Disposable 300 microlitre tips push onto this part; their socket is 5.35 mm at the mouth and narrows 1 in 20 on diameter. Measured from the front face of the pump that carries it, there is an M5 thread to 9.2 mm deep with a 7.1×0.8 mm counterbore for a 5×1 O-ring, and a 2 mm air passage crossing behind at 9.5 mm. A stripping sleeve, 5.4 mm in bore and 15 mm long, slides on it and needs a rear stop 5 mm ahead of the face, where its arms leave 8.6 mm of room; the tip's mouth then rests at 20 mm, and the sleeve pushes it 5.4 mm off. Expect 40 N in picking up, 30 N in stripping, wiping with alcohol, and a need for 800 a year.

The seal is a 5 mm bead centred 29 mm from the face. There the socket is 5.35 − 9/20 = 4.90 mm, so the bead is 0.1 mm tight. One land would let the tip tilt, so the 5.3 mm shank runs on to 22.7 mm, where it is 0.08 mm tight. A 4.6 mm neck between them touches nothing. Both grips end within about 2 mm of stripping.

I turn it from stainless 303 and polish it, which suits alcohol. Bead and neck are finished in one pass to ±0.02 mm, since that fit decides both sealing and stripping force.

An 8.2 mm collar, 5 mm long, closes the O-ring's seat, stops the sleeve and has flats 7 mm across for a spanner. The bore is 1.5 mm at the tip and opens to 2 mm over the rear 22.5 mm, so the finer drill goes only 16.7 mm deep.

The model, in CadQuery:

```python
"""Nozzle."""

import math
import cadquery as cq

lead_in = 0.3
nozzle_port = ((5, 9.2), (4.2, 10.8))  # M5
nozzle_stud, nozzle_relief = 8, (3.8, 1.6)
nozzle_collar_d, nozzle_collar_length, nozzle_flats, nozzle_flat_length = 8.2, 5, 7, 3.5
nozzle_shank_d, nozzle_shank_end, nozzle_cone = 5.3, 22.7, 0.6
nozzle_neck_d, bead_d, bead_at, bead_blend, nozzle_length = 4.6, 5, 29, 3, 31.2
nozzle_bore, nozzle_back_bore = 1.5, (2, 22.5)


def bead_points():
    """(radius, z) where the nozzle's neck ends, where its blend meets the ball-shaped bead, and where the bead meets the end face."""
    r, neck_r = bead_d / 2, nozzle_neck_d / 2
    slant = math.acos((neck_r + bead_blend) / (r + bead_blend))
    return ((neck_r, bead_at - (r + bead_blend) * math.sin(slant)), (r * math.cos(slant), bead_at - r * math.sin(slant)),
            (math.sqrt(r ** 2 - (nozzle_length - bead_at) ** 2), nozzle_length))


stud_r, relief_r, relief = nozzle_port[0][0] / 2, nozzle_relief[0] / 2, nozzle_relief[1]
collar_r, shank_r, neck_r = nozzle_collar_d / 2, nozzle_shank_d / 2, nozzle_neck_d / 2
neck_end, bead_start, bead_end = bead_points()

nozzle = (
    cq.Workplane("XZ")
    .moveTo(0, -nozzle_stud)
    .lineTo(stud_r - 2 * lead_in, -nozzle_stud)
    .lineTo(stud_r, 2 * lead_in - nozzle_stud)
    .lineTo(stud_r, -relief)
    .lineTo(relief_r, -relief)
    .lineTo(relief_r, 0)
    .lineTo(collar_r, 0)
    .lineTo(collar_r, nozzle_collar_length - lead_in)
    .lineTo(collar_r - lead_in, nozzle_collar_length)
    .lineTo(shank_r, nozzle_collar_length)
    .lineTo(shank_r, nozzle_shank_end)
    .lineTo(neck_r, nozzle_shank_end + nozzle_cone)
    .lineTo(*neck_end)
    .tangentArcPoint(bead_start, relative=False)
    .threePointArc((bead_d / 2, bead_at), bead_end)
    .lineTo(0, nozzle_length)
    .close()
    .revolve(360, (0, 0), (0, 1))
)

flat_at = (nozzle_flats / 2 + collar_r) / 2
flats = (
    cq.Workplane("XY", origin=(0, 0, nozzle_collar_length - nozzle_flat_length))
    .pushPoints([(0, -flat_at), (0, flat_at)])
    .rect(nozzle_collar_d, collar_r - nozzle_flats / 2)
    .extrude(nozzle_flat_length)
)

back = cq.Workplane("XY", origin=(0, 0, -nozzle_stud))
bore = (
    back.circle(nozzle_back_bore[0] / 2).extrude(nozzle_back_bore[1])
    .union(cq.Workplane("XY", origin=(0, 0, -nozzle_stud)).circle(nozzle_bore / 2).extrude(nozzle_stud + nozzle_length))
)

result = nozzle.cut(flats).cut(bore)
```
